This is the rigid core of a small skateboard wheel, made 400,000 times a year at a low price. Taking the wheel's middle as datum, two ball bearings, 22 mm outside and 7 mm wide, lie with their inner faces 5 mm either side; a tube 10 mm across and 10 mm long joins their inner rings. The core must hold the outer rings and locate them at that spacing.

Round it goes a soft tyre, 50 mm across and 25 mm wide, which must not spin or peel off. On the inboard side a fixed face stands 13 mm from the middle. The road can load the wheel with 400 N.

Polypropylene is cheap and rigid enough here, and injection moulding forms both bearing seats without machining. The mould parts in the middle, so each half makes one seat.

The seats have a mean size of 21.8 mm, a 0.2 mm press on the bearings. This depends on a steady moulding process and must be checked on first parts. Between them a shoulder 10 mm long, with an 18.5 mm bore, stops both outer rings and clears the tube.

The hub is 25 mm wide, which leaves 0.5 mm to the fixed face. Its barrel is 26 mm across at the ends, about 2 mm thick round the bearings. A 3 mm web carries a rim 39 mm across, 13 mm wide and about 2 mm thick, which backs the tyre under load. Eight 3 mm holes through the web let the tyre's material join from side to side, so the tyre is locked even if it doesn't bond.

The model, in CadQuery:

```python
"""Hub. Two press seats for bearings 608, which the axle's washers and nut also keep in, and a keyed rim inside the tyre."""

from math import radians, tan
import cadquery as cq

DRAFT, PIN_DRAFT = 1, 0.6
WHEEL_W = 25
HUB_D = 26
HUB_SEAT, HUB_LEAD, HUB_BORE, HUB_WEB = 21.8, 0.4, 18.5, 3  # the seat's size is its mean
RIM_D, RIM_W, RIM_T, KEY_D, KEYS = 39, 13, 2, 3, 8
BEARING_D = 22
BEARING_W = 7
SPACER_L = 10


def slope(angle):
    return tan(radians(angle))


def turned(*corners):
    """A solid of revolution about Z, from the corners (radius, z) of its section."""
    return cq.Workplane("XZ").polyline(corners).close().revolve(360, (0, 0), (0, 1))


w, web, rim, lean = WHEEL_W / 2, HUB_WEB / 2, RIM_W / 2, slope(DRAFT)
inner, taper = RIM_D / 2 - RIM_T, BEARING_W / 2 * slope(PIN_DRAFT)
half = [(HUB_BORE / 2, 0), (HUB_BORE / 2 + SPACER_L / 2 * lean, SPACER_L / 2), (HUB_SEAT / 2 - taper, SPACER_L / 2),
        (HUB_SEAT / 2 + taper, w - HUB_LEAD), (BEARING_D / 2 + HUB_LEAD, w), (HUB_D / 2, w), (HUB_D / 2 + w * lean, web),
        (inner - rim * lean, web), (inner, rim), (RIM_D / 2 - rim * lean, rim), (RIM_D / 2, 0)]
hub = turned(*half, *[(r, -z) for r, z in half[-2:0:-1]])
keys = (
    cq.Workplane("XY")
    .polarArray((HUB_D / 2 + inner) / 2, 0, 360, KEYS)
    .circle(KEY_D / 2)
    .extrude(HUB_WEB, both=True)
)

result = hub.cut(keys)
```
